- Covers the camera box on top of a robot's mast; it is the highest part of the robot.
- Datum: the centre of the box's top rim.
- Box: 166 x 66 mm outside, plastic, with 3 mm walls.
- It has four bosses, 9 mm across, at x = ±77, y = ±27. Each has a pilot hole for a 3.5 mm tapping screw, 12 mm deep.
- The camera inside ends 10 mm below the rim.
- People push and steady the robot here: up to 200 N sideways, perhaps all on this part.
- It is wiped with disinfectant, and drips should not run into the joint. No sharp edges or standing screw heads.
- Opened only to service the camera.
- Volume: 60 a year, so a mould is hard to justify.

At 60 a year I sinter the lid from PA12 powder and paint it white; that needs no mould and gives a wipeable face.

It measures 174 x 74 mm and overhangs the box by 4 mm all round, so most drips fall clear of the joint. It is 8 mm thick, with 10 mm corners and a 3 mm round along the top edge, for the hands that push there. Fingers also reach the lower edge of the overhang, which would be sharp if left square, so it has a 1 mm round.

A 140 x 58 mm pocket from below leaves a 3 mm top and saves powder. It stops short of the bosses, so the lid is solid where the screws clamp it.

The four screw holes are 3.9 mm with 7.6 mm counterbores, 4 mm deep, which sink the heads. The 4 mm left under each head bears on its boss, and a 13 mm screw then reaches 9 mm into the pilot hole. A 200 N push through the lid's middle puts about 50 N on each screw. Square to the long side and in line with the screws at one end, it also twists the lid, and those two screws take about 96 N each. Over 3.5 x 4 mm of lid that is 7 MPa, and sintered PA12 stands about 45 MPa.

The lid's shape alone does not keep disinfectant out of the joint: open counterbores would catch it and lead it down past the screws, and a drip can creep in along the flat underside. So I bed the lid on a 2 mm bead of silicone along the box's rim, and screw it down while the bead is wet, so that it still bears on the bosses. Once the screws are in, the counterbores are filled flush with silicone. It can be cut and peeled off to service the camera, and is laid anew when the lid goes back.

The part in CadQuery (millimetres):

```python
"""Head lid. z = 0 is the box's rim; the origin lies on the mast's axis, 9 mm toward -y from the rim's centre."""

import cadquery as cq

SHELL_WALL = 3
HEAD = (166, 66, 46)
HEAD_LID = 8
HEAD_SCREWS = (154, 54)
HEAD_OUT = 9


def slab(length, width, z0, z1, radius):
    return (
        cq.Workplane("XY", origin=(0, HEAD_OUT, z0))
        .rect(length, width)
        .extrude(z1 - z0)
        .edges("|Z")
        .fillet(radius)
    )


lid = (
    slab(HEAD[0] + 8, HEAD[1] + 8, 0, HEAD_LID, 10)
    .faces(">Z")
    .edges()
    .fillet(3)
    .faces("<Z")
    .edges()
    .fillet(1)  # fingers reach under the overhang
    .cut(slab(HEAD[0] - 26, HEAD[1] - 8, 0, HEAD_LID - SHELL_WALL, 4))
)

lid = (
    lid.faces(">Z")
    .workplane(origin=(0, HEAD_OUT, HEAD_LID))
    .rarray(HEAD_SCREWS[0], HEAD_SCREWS[1], 2, 2)
    .cboreHole(3.9, 7.6, HEAD_LID - 4)  # filled flush with silicone over the screws
)

result = lid
```
